In a robotic thumb this link is turned by one drive and carries the next. Datum: the lower axis, x along it toward the output, y to the back, z to the tip. The output is a 17.6 mm cup, x 6.8 to 12.2, with a 5.6 mm wide ear up to x 8.3, centred 11.3 mm out at 55° from y toward z; an M2 screw passes the ear, and another on the axis is fitted from outside. The lower barrel, 10 mm in radius, turns at x under 6.2. The upper axis is parallel at z 38.5. Its drive fills x -13 to 6.2 down to z 11.6, notched at x over 3.2 up to z 14.7. A metal lug 14 wide stands 3 mm off its face (z 21 to 28) with an M2.5 thread at z 24.5, then a 1.6 mm toe to z 15.1 with an M2 screw at y -2.5, z 17.1. Lug and toe have corners of 2.5 mm radius at their lower ends. The next link's cheek, 10 mm in radius, swings about the upper axis at x 6.6 to 13, and its stop meets this link's end at z 28. Travel is -4 to 90°, with a stop at -6° on a face 10.5 mm below the axis. Stall torque 0.52 N m; indoors; 10 a year.

Cheek, floor and drive mount have to be one piece with pockets from several sides, and only ten are made, so I print it in PA12. The two fits are cut afterwards in one set-up. The cup's seat is bored to 17.7 mm, a 0.05 mm line of adhesive a side. The lug's channel is milled to 13.98 mm, a push fit.

The cheek runs from x 6.6 to 13 with a radius of 10 mm. A lip 0.8 mm thick stops the cup, and an eye in it lets the axis screw in. Behind the ear sits an M2 insert. A wall 6.65 mm thick carries the upper drive; its M2.5 head is sunk, with 2.3 mm of nylon under it, and an insert takes the toe's screw.

Between the swinging barrel and the drive's tail there is room for a floor of only 0.95 mm. It ends at about y 4, because the ear has to pass there when the cup goes in. A key fills the notch in the drive's tail. A heel 3 mm wide behind the cheek makes the stop at -6°.

CAD program (CadQuery, mm):

```python
"""Thumb link. The thumb's middle link: a cheek, a floor, and a wall that holds the upper drive module."""

import math
import cadquery as cq

HALF_W = 13  # half a finger's width, rounded up so that a servo and its two bearings fit
HALF_T = 10  # half a finger's thickness, and the radius of barrels and cheeks
THUMB_LINK_L = 38.5  # lower axis to upper axis
SWING_R = 10.5  # room that a barrel or cheek needs round its axis
BACK_STOP = 6
HEEL_W = 3
HEEL_Y = 4
FIT = 0.15  # play a side in printed pockets
GAP = 0.2  # play a side between printed pieces
LEAD_IN, EDGE_BREAK = 0.4, 0.3  # on printed and on machined pieces
BOND = 0.05  # the line of epoxy round a horn
M25_CLEAR = 2.9
M25_HEAD_BORE = 5
M2_INSERT_D, M2_INSERT_L = 3, 3
SHALLOW_ROOM = 0.8
POD_FACE_X = 6.2
POD_TAIL = 26.9
KEY_X, KEY_L = 3.2, 3.1  # notch in the upper drive's tail for the key of this link
CARRIER_W, CARRIER_TAIL, CARRIER_R = 14, 23.4, 2.5
LUG_END, LUG_TOP_X, TOE_TOP_X = 17.5, 9.2, 7.8  # the lug, and the lower toe behind it
CHANNEL_W = CARRIER_W - 0.02  # a push fit on lug and toe
TOE_SCREW_Y, TOE_SCREW_Z = 2.5, 21.4
BEARING_OD = 14
TUBE_WALL = 0.8
TUBE_D = BEARING_OD + 2 * TUBE_WALL
CHEEK_X = 6.6  # inner face of a cheek
LUG_SCREW_Z, LUG_SEAT_X = 14, 11.5
HORN_SLOT_W, HORN_SLOT_X, HORN_TOP_X = 6.8, 11.1, 12.2
EYE_W, EYE_L, EYE_R = 8.4, 10, 1.3  # the slot widens round the horn's screw
HORN_CUP_D = TUBE_D + 2 * GAP
HORN_D = HORN_CUP_D + 2 * TUBE_WALL
EAR_D = 5.6
EAR_REACH = 11.3
EAR_X = 8.3
EAR_BLEND_R = 1.6
LINK_EAR = 55
PLINTH_RISE = 1.5


def across(x):
    """Workplane square to x: its axes are y and z."""
    return cq.Workplane("YZ", origin=(x, 0, 0))


def slab(x0, x1, y0, y1, z0, z1):
    """A box by its faces."""
    return cq.Workplane("XY", origin=(x0, y0, z0)).box(x1 - x0, y1 - y0, z1 - z0, centered=False)


def rod(d, x0, x1, y=0, z=0):
    """A cylinder along x through (y, z)."""
    return across(x0).center(y, z).circle(d / 2).extrude(x1 - x0)


def stop_face(y, distance, angle):
    """Corner at y of a stop that meets a face so far from the axis, once that has swung by an angle."""
    return y, (abs(y) * math.sin(math.radians(angle)) - distance) / math.cos(math.radians(angle))


def ear_centre(angle):
    return EAR_REACH * math.cos(math.radians(angle)), EAR_REACH * math.sin(math.radians(angle))


def brim(x0, x1, angle=0, play=0):
    """The rim of a horn with its ear; with play the pocket for it."""
    radius, half = HORN_D / 2 + play, EAR_D / 2 + play
    return (
        rod(2 * radius, x0, x1)
        .union(slab(x0, x1, 0, EAR_REACH, -half, half))
        .union(rod(2 * half, x0, x1, EAR_REACH))
        .edges("|X")
        .filter(lambda e: 0 < e.Center().y < radius)
        .fillet(EAR_BLEND_R - play)
        .rotate((0, 0, 0), (1, 0, 0), angle)
    )


def horn_seat(ear):
    """What a cheek gives up to its horn, in the link's frame: a seat and a pocket for the ear from the inside, with the way to them,
    and the slot and eye in which the horn shows."""
    seat_r = HORN_D / 2 + BOND
    seat = (
        cq.Workplane("XY")
        .polyline([
            (CHEEK_X, 0),
            (CHEEK_X, seat_r + EDGE_BREAK),
            (CHEEK_X + EDGE_BREAK, seat_r),
            (HORN_TOP_X, seat_r),
            (HORN_TOP_X, 0),
        ])
        .close()
        .revolve(360, (0, 0, 0), (1, 0, 0))
    )
    eye = across(HORN_TOP_X).rect(EYE_W, EYE_L).extrude(HALF_W - HORN_TOP_X).edges("|X").fillet(EYE_R)
    return (
        seat.union(brim(-HALF_W, EAR_X, ear, BOND))
        .union(slab(HORN_SLOT_X, HALF_W, -HALF_W, HALF_W, -HORN_SLOT_W / 2, HORN_SLOT_W / 2))
        .union(eye)
    )


def heel():
    """Behind a cheek; the end of the link below meets it before the servo reaches its own stop."""
    return (
        across(CHEEK_X)
        .polyline([
            (0, 0),
            (0, -HALF_T),
            stop_face(HEEL_Y, SWING_R, BACK_STOP),
            stop_face(HALF_T, SWING_R, BACK_STOP),
            (HALF_T, 0),
        ])
        .close()
        .extrude(HEEL_W)
    )


def cheek():
    """The one-sided cheek under a link, round about its joint, with its heel."""
    return (
        rod(2 * HALF_T, CHEEK_X, HALF_W)
        .union(slab(CHEEK_X, HALF_W, -HALF_T, HALF_T, 0, SWING_R))
        .union(heel())
    )


def lug(top, end):
    return (
        slab(POD_FACE_X, top, -CHANNEL_W / 2, CHANNEL_W / 2, HALF_T, end)
        .edges("|X and >Z")
        .fillet(CARRIER_R)
    )


def lug_channel():
    """Takes the lug and toe of the upper drive, in the module's frame: its origin is on the upper axis, and its z runs toward the drive's tail."""
    return lug(LUG_TOP_X, LUG_END + LEAD_IN).union(lug(TOE_TOP_X, CARRIER_TAIL + LEAD_IN))


def lug_screw_holes():
    """For the sunk screw that draws a lug into its channel, and for the insert behind the toe, in the module's frame."""
    return (
        rod(M25_CLEAR, POD_FACE_X, LUG_SEAT_X, z=LUG_SCREW_Z)
        .union(rod(M25_HEAD_BORE, LUG_SEAT_X, HALF_W + PLINTH_RISE, z=LUG_SCREW_Z))
        .union(rod(M2_INSERT_D, TOE_TOP_X, TOE_TOP_X + M2_INSERT_L + SHALLOW_ROOM, TOE_SCREW_Y, TOE_SCREW_Z))
    )


def reversed_module(body):
    """A module with its tail toward the wrist, on the upper axis."""
    return body.rotate((0, 0, 0), (1, 0, 0), 180).translate((0, 0, THUMB_LINK_L))


floor = THUMB_LINK_L - POD_TAIL - FIT
link = (
    slab(-HALF_W, HALF_W, -HALF_T, HALF_T, SWING_R, floor)
    .union(slab(KEY_X + GAP, HALF_W, -HALF_T, HALF_T, SWING_R, floor + KEY_L))
    .union(slab(POD_FACE_X + FIT, HALF_W, -HALF_T, HALF_T, SWING_R, THUMB_LINK_L - SWING_R))
    .union(cheek())
    .cut(horn_seat(LINK_EAR))
    # The hole for the insert behind the horn's ear
    .cut(rod(M2_INSERT_D, EAR_X, EAR_X + M2_INSERT_L + SHALLOW_ROOM, *ear_centre(LINK_EAR)))
    # The floor ends short of the way of the horn's ear
    .cut(slab(-HALF_W, KEY_X + GAP, ear_centre(LINK_EAR)[0], HALF_T, SWING_R, floor))
    .cut(reversed_module(lug_channel()))
    .cut(reversed_module(lug_screw_holes()))
)

result = link
```
